- Stiffens a long, thin cross beam and carries a mounting plate above it. 20 a year.
- Height between the beam's top and the plate's underside: 43 mm.
- Beam: 1,000 mm long. From its middle, M8 threads at ±59 and ±193 mm, M6 clearance holes from below at ±425 mm, and a 6 mm dowel hole and slot at ±438 mm.
- Plate: M8 clearance holes above those threads, and a 6 mm dowel position at the middle.
- Two 8 mm hoses, side by side, cross the beam 380 mm from the middle, their axes 6 mm above it.
- Load: up to 480 N down at each beam end, 490 mm out.
- Must be light: it travels on a robot.

Depth gives stiffness cheaply, so the rib fills the whole 43 mm between beam and plate, at only 22 mm wide. It is 894 mm long, enough to take in the outer screws and dowels. The outline is milled from 6061-T6 lying on its side.

Channels cut from below leave 4 mm walls and a 7 mm roof. The rib stays solid at the M8 bolts, which clamp plate, rib and beam in one stack, and at the ends, where M6 threads and pressed dowels sit.

Arches 12 mm high open the underside; the hoses pass through the outer one, whose roof is 2 mm above them. That is also the weakest section, with I = 30,400 mm⁴. If the rib took the end load alone, 480 N × 283 mm would stress it to 84 MPa, under a third of the alloy's yield. The ends are bevelled 11 x 17 mm.

The part in build123d (millimetres):

```python
"""Beam rib."""

from build123d import *

PLATE_Z = 276
PLATE_BOLT_Y = (-193, -59, 59, 193)
BEAM_T = 15
BEAM_Z = 218
BEAM_TOP = BEAM_Z + BEAM_T
RIB_W = 22
RIB_HALF = 447
RIB_NOSE = (11, 17)
RIB_SCREW_Y = 425
RIB_ARCH, RIB_ARCHES = 12, ((207, 402), (73, 179))  # hoses pass under the outer arch
SLIP = 0.02
DOWEL_PRESS = 0.02
DOWEL_D = 6
DOWEL_HOLE = 9.5
RIB_DOWEL_Y = 438
POCKET_R = 6.5
RIB_POCKETS = ((8, 49), (69, 183), (203, 415))
UP = (0, 0, 1)
DOWN = (0, 0, -1)
HANGS = (Align.CENTER, Align.CENTER, Align.MAX)
SIDES = (-1, 1)
COARSE = {4: 0.7, 5: 0.8, 6: 1, 8: 1.25, 10: 1.5, 12: 1.75}
CLEAR = {4: 4.5, 5: 5.5, 6: 6.6, 8: 9, 10: 11}


def at(way, points, toward=None):
    """Places whose z points out of the work, as a screw's does; their x points toward."""
    return [Plane(origin=p, x_dir=toward, z_dir=way).location for p in points]


def outline(corners):
    """A closed outline through (u, v) or (u, v, corner radius)."""
    with BuildSketch() as shape:
        Polygon(*[c[:2] for c in corners], align=None)
        for c in corners:
            if len(c) > 2:
                fillet(shape.vertices().sort_by_distance((*c[:2], 0))[0], c[2])
    return shape.sketch


def mirrored(corners):
    """The corners of one half, and their images across u = 0."""
    return [*corners, *[(-c[0], *c[1:]) for c in reversed(corners)]]


def drill(places, d, depth):
    with Locations(*places):
        Cylinder(d / 2, depth, align=HANGS, mode=Mode.SUBTRACT)


def sink(places, d, mouth):
    """A 90 degree cone from mouth down to d."""
    with Locations(*places):
        Cone(d / 2, mouth / 2, (mouth - d) / 2, align=HANGS, mode=Mode.SUBTRACT)


def seat(places, d, depth, lead=0.5):
    drill(places, d, depth)
    sink(places, d, d + 2 * lead)


def tap(places, d, depth, pitch=None):
    """A blind thread, with its core drilled three pitches on."""
    pitch = pitch or COARSE[d]
    drill(places, d, depth)
    drill(places, round(d - pitch + 0.01, 1), depth + 3 * pitch)


def dowel_holes(places, pressed=False):
    seat(places, DOWEL_D + (-DOWEL_PRESS if pressed else SLIP), DOWEL_HOLE, 0.3)


def both_sides(spans):
    return sorted({span for near, far in spans for span in ((near, far), (-far, -near))})


def oblong(u0, u1, v0, v1, r=POCKET_R):
    return outline([(u0, v0, r), (u1, v0, r), (u1, v1, r), (u0, v1, r)])


def pocket(plane, outlines, depth):
    """Sunk from the plane, along its normal if depth is positive."""
    for shape in outlines:
        extrude(plane * shape, amount=depth, dir=plane.z_dir, mode=Mode.SUBTRACT)


high = PLATE_Z - BEAM_TOP
arches = [c for near, far in reversed(RIB_ARCHES) for c in ((near, 0), (near, RIB_ARCH, 6.5), (far, RIB_ARCH, 6.5), (far, 0))]
with BuildPart() as rib:
    with BuildSketch(Plane.YZ):
        add(outline(mirrored([*arches, (RIB_HALF, 0), (RIB_HALF, high - RIB_NOSE[1]), (RIB_HALF - RIB_NOSE[0], high)])))
    extrude(amount=RIB_W / 2, both=True)
    pocket(Plane.XY, [oblong(-7, 7, *y) for y in both_sides(RIB_POCKETS)], high - 7)
    drill(at(UP, [(0, y, high) for y in PLATE_BOLT_Y]), CLEAR[8], high)
    tap(at(DOWN, [(0, s * RIB_SCREW_Y, 0) for s in SIDES]), 6, 17)
    dowel_holes(at(DOWN, [(0, s * RIB_DOWEL_Y, 0) for s in SIDES]) + at(UP, [(0, 0, high)]), pressed=True)

result = rib.part
```
